- Keeps a loose guide wheel on the tube of a pool cleaner head. It must come off by hand.
- Datum: the lower edge of a groove in the tube, lengths toward the tube's tip. The tube is 34.3 mm across there; the groove is 2 mm wide and 0.6 mm deep.
- The tube narrows to 32 mm at its tip, 88 mm away, and the collar goes on from that end.
- The wheel's flat hub lies 0.4 mm below the datum and has to turn freely.
- The hose's cuff may reach down to 47 mm.
- Someone may lift the whole head by the wheel: about 20 N toward the tip.
- Pool water, sun, sand.
- 30,000 a year.

Hand removal suggests a ring that lets go when squeezed. Two lugs on opposite sides, each 40° long, sit 0.55 mm deep in the tube's groove. Everywhere else the bore clears the tube by 1.1 mm. Pressed between the lugs, the ring goes oval, its lugs move outward, and it slides off.

The lugs' upper faces are square, so the wheel can't push them out. They bear on about 13 mm², and 20 N gives 1.5 MPa. Their lower faces slope, so that the collar rides down the tube's taper and snaps in.

Acetal is springy enough for repeated squeezing and slides on the wheel's hub. Sun and pool chlorine make plain acetal brittle, so it has to be a black grade stabilised against both. The ring is 6 mm high with a 2 mm wall, about 40.5 mm outside. The mould parts at the lugs' crest, so it needs no slides.

The part in build123d (millimetres):

```python
"""Wheel collar. Its two lugs snap into the outer tube's groove and keep the deflector on. Squeezed between them, it goes oval and comes off."""

import math
from build123d import *

DRAFT = 1  # degrees
SLOPE = math.tan(math.radians(DRAFT))
CORE_SLOPE = math.tan(math.radians(0.55))  # on long cores
S_WHEEL_FLANGE = 268
S_OUTER_TIP = 359
HOSE_D, HOSE_TAPER_L = 32, 40  # seat for a 32 mm push-fit hose cuff, 1 degree a side
WHEEL_FLANGE_T = 3
WHEEL_PLAY = 0.4
S_CLIP = S_WHEEL_FLANGE + WHEEL_FLANGE_T + WHEEL_PLAY
CLIP_H, CLIP_WALL, CLIP_ROOM = 6, 2, 1.1  # the collar over the deflector
BARB, BARB_H, LUG_ARC, LUG_CREST_Z = 0.6, 2, 40, 1.3  # its groove and lugs


def outline(points, plane=Plane.XZ, radius=0, corners=None):
    """A closed polygon on the plane; the radius rounds all its corners, or those whose numbers are listed."""
    with BuildSketch(plane) as sketch:
        with BuildLine():
            Polyline(*points, close=True)
        make_face()
        if radius:
            chosen = points if corners is None else [points[k] for k in corners]
            fillet([sketch.vertices().sort_by_distance((*p, 0))[0] for p in chosen], radius)
    return sketch.sketch


def outer_r(station):
    """The outer tube below the hose's seat."""
    return HOSE_D / 2 + HOSE_TAPER_L * SLOPE + (S_OUTER_TIP - HOSE_TAPER_L - station) * CORE_SLOPE


seat, top = outer_r(S_CLIP), BARB_H - 0.1
bore, lug = seat + CLIP_ROOM, seat - BARB + 0.05
with BuildPart() as collar:
    revolve(outline([(bore + 0.05, 0), (bore + CLIP_WALL, 0), (bore + CLIP_WALL - 0.2, CLIP_H), (bore + 0.1, CLIP_H), (bore, LUG_CREST_Z)], radius=1, corners=(2,)))
    for turn in (90, 270):
        revolve(outline([(bore + 0.5, 0.1), (bore + 0.5, top), (lug, top), (lug, LUG_CREST_Z), (bore, 0.1)], Plane.XZ.rotated((0, 0, turn - LUG_ARC / 2))), revolution_arc=LUG_ARC)

result = collar.part
```
